This plate closes the left end of the control cabinet under a laboratory furnace. Positions are from the middle of the cabinet's underside.

- The cabinet's folded 1.5 mm sheet is 500 mm deep and 221 mm high, with lower edges chamfered 30 × 30 mm.
- The electrics plate inside must slide out by this end. It is 296 mm wide, with gear up to 88 mm above it. Lifted and moved over, it is centred 16 mm to the rear, with its underside 40 mm up.
- A screwed cover, 336 × 182 mm, shuts that way out; M4 screws on 260 × 168 mm.
- Feed cable: M25 gland, 206 mm to the rear, 48 mm up; 34 mm across its corners.
- Flowmeter bracket: its flange lies 154 to 182 mm to the front; M4 screws at 164 mm, 80 and 130 mm up.
- Furnace rails, 14 mm wide underneath, cross the top 210 mm to front and rear, with up to 410 N on one.

40 a year.

Much of this plate is a doorway, and the rest has to hold a gland, a flowmeter and the furnace's rails. It is flat 1.52 mm DC01 sheet, laser-cut to the cabinet's outline, welded on and powder-coated.

The opening is 304 × 150 mm. It gives the electrics plate 4 mm on either side, and its sill is 7 mm below the lifted plate. Some 50 mm stay free above the gear for hands and wires.

Its centre lies 16 mm to the rear. There the cover just fits between its neighbours: 2 mm from the flowmeter's bracket and 5 mm from the gland.

Six 5.4 mm holes take press-in M4 nuts, four for the cover and two for the bracket, so all these screws go in from outside. The gland's hole is 25.4 mm.

The top edge runs straight across at full height and helps to carry the rails: 410 N / (14 × 1.52 mm) = 19 MPa.

The part in FreeCAD (millimetres):

```python
"""Cabinet left end.

It lies flat, with its outer face on z = 0: x runs to the rear, y up and z into the cabinet.
The y and z in the constants' names are this x and y.
"""

import FreeCAD as App
import Part
from FreeCAD import Vector
import math

SKIN_T = 1.52
BEND_R = 2
CLINCH_HOLE = {3: 4.2, 4: 5.4, 5: 6.4, 6: 8.7}
FURNACE_D = 500
CHAMFER = 30
CHAMFER_R = 12
CAB_H = 221
CAB_FLANGE = 55
FEED_GLAND = (206, 48)
END_OPENING = dict(y=16, z=108, w=304, h=150)  # its middle and size; the electrics plate slides out by it
END_HOLES = [(y, z) for y in (-130, 130) for z in (-END_OPENING["h"] / 2 - 9, END_OPENING["h"] / 2 + 9)]
FLOWMETER = dict(x=-467, y=-212, z=105, w=26, d=30, h=134, ports=(-54, 54))
FLOW_BRACKET_HOLES = [(FLOWMETER["y"] + FLOWMETER["d"] + 18, FLOWMETER["z"] + z) for z in (-25, 25)]


def outline(points):
    """A closed outline; a third number rounds that corner."""
    corners = [Vector(u, v, 0) for u, v, radius in points]
    arcs = []
    for i, (u, v, radius) in enumerate(points):
        corner = corners[i]
        back = (corners[i - 1] - corner).normalize()
        ahead = (corners[(i + 1) % len(corners)] - corner).normalize()
        half_angle = back.getAngle(ahead) / 2
        setback = radius / math.tan(half_angle)
        middle = corner + (back + ahead).normalize() * (radius / math.sin(half_angle) - radius)
        arcs.append((corner + back * setback, middle, corner + ahead * setback))
    edges = []
    for i, arc in enumerate(arcs):
        edges.append(Part.Arc(*arc).toShape())
        edges.append(Part.LineSegment(arc[2], arcs[(i + 1) % len(arcs)][0]).toShape())
    return Part.Face(Part.Wire(edges))


def both_sides(half):
    """A line that is symmetric about u = 0, from its second half."""
    return [(-p[0], *p[1:]) for p in half[::-1]] + half


def circles(points, d, reach=4):
    """Cutters for round holes, so far to either side of z = 0."""
    return [Part.makeCylinder(d / 2, 2 * reach, Vector(u, v, -reach)) for u, v in points]


def rectangle(u, v, w, h, radius, reach=4):
    """A cutter for a rounded opening, so far to either side of z = 0."""
    face = outline([
        (u - w / 2, v - h / 2, radius),
        (u + w / 2, v - h / 2, radius),
        (u + w / 2, v + h / 2, radius),
        (u - w / 2, v + h / 2, radius),
    ])
    return face.translated(Vector(0, 0, -reach)).extrude(Vector(0, 0, 2 * reach))


def trough_line(high, flange):
    """The outside of a wrapper that stands on v = 0, with chamfers below and flanges turned in above."""
    half = FURNACE_D / 2
    return both_sides([(half - CHAMFER, 0, CHAMFER_R), (half, CHAMFER, CHAMFER_R), (half, high, BEND_R), (half - flange, high)])


holes = [([FEED_GLAND], 25.4), (FLOW_BRACKET_HOLES, CLINCH_HOLE[4])]

end = outline([(y, z, r + SKIN_T) for y, z, r in trough_line(CAB_H, CAB_FLANGE)[1:-1]]).extrude(Vector(0, 0, SKIN_T))
cutters = [rectangle(END_OPENING["y"], END_OPENING["z"], END_OPENING["w"], END_OPENING["h"], 6)]
cutters += circles([(END_OPENING["y"] + y, END_OPENING["z"] + z) for y, z in END_HOLES], CLINCH_HOLE[4])
for points, d in holes:
    cutters += circles(points, d)

result = end.cut(cutters)
Part.show(result)
```
